The tube between the knee and ankle of an above-knee leg carries a 100 kg wearer: 1,000 N, standing up to 121 mm ahead of its axis at toe-off, and 50 N m of twist. From its lower end, the datum, 25 mm is bonded into a 30.1 mm bore; the upper end stands on a shoulder 226 mm higher, with its last 30 mm in a slit clamp of 30 mm H6 bore. Fitters shorten it to suit each wearer and turn it in the clamp to set the toes, and it sees sweat and rain. We need 200 a year.

Bending decides the wall: 1,000 N x 0.121 m = 121 N m all along the tube. With a 25 mm bore the section modulus is 1,363 mm³, which gives 89 MPa, about a third of what 6061-T6 bears before it yields. The tube then weighs about 130 g; steel would be heavier at the same size.

A slit clamp grips well only if it has little play to close. The outside is therefore 29.97 mm h6, turned from drawn tube and ground centreless. It keeps that size along its whole length, because the fitter may cut it anywhere and the new end must still fit. Anodising protects it from sweat.

Both outer edges have a 0.4 mm chamfer, so that the ends enter clamp and sleeve without scraping. Nothing else is added, since any step or hole would limit where it can be cut.

CAD program (CadQuery, mm):

```python
"""Shin tube."""

import cadquery as cq

ANKLE_Z = 71  # height of the ankle joint's centre above the floor
LEAD_IN = 0.4
TUBE_SEAT = 41
TUBE_D, TUBE_WALL, TUBE_TOP = 30, 2.5, 338  # standard 30 mm modular tube
TUBE_BOTTOM = ANKLE_Z + TUBE_SEAT
TUBE_TURNED = TUBE_D - 0.03

result = (
    cq.Workplane("XY")
    .circle(TUBE_TURNED / 2)
    .extrude(TUBE_TOP - TUBE_BOTTOM)
    .faces("<Z or >Z")
    .edges()
    .chamfer(LEAD_IN)
    .cut(
        cq.Workplane("XY")
        .circle(TUBE_D / 2 - TUBE_WALL)
        .extrude(TUBE_TOP - TUBE_BOTTOM)
    )
)
```
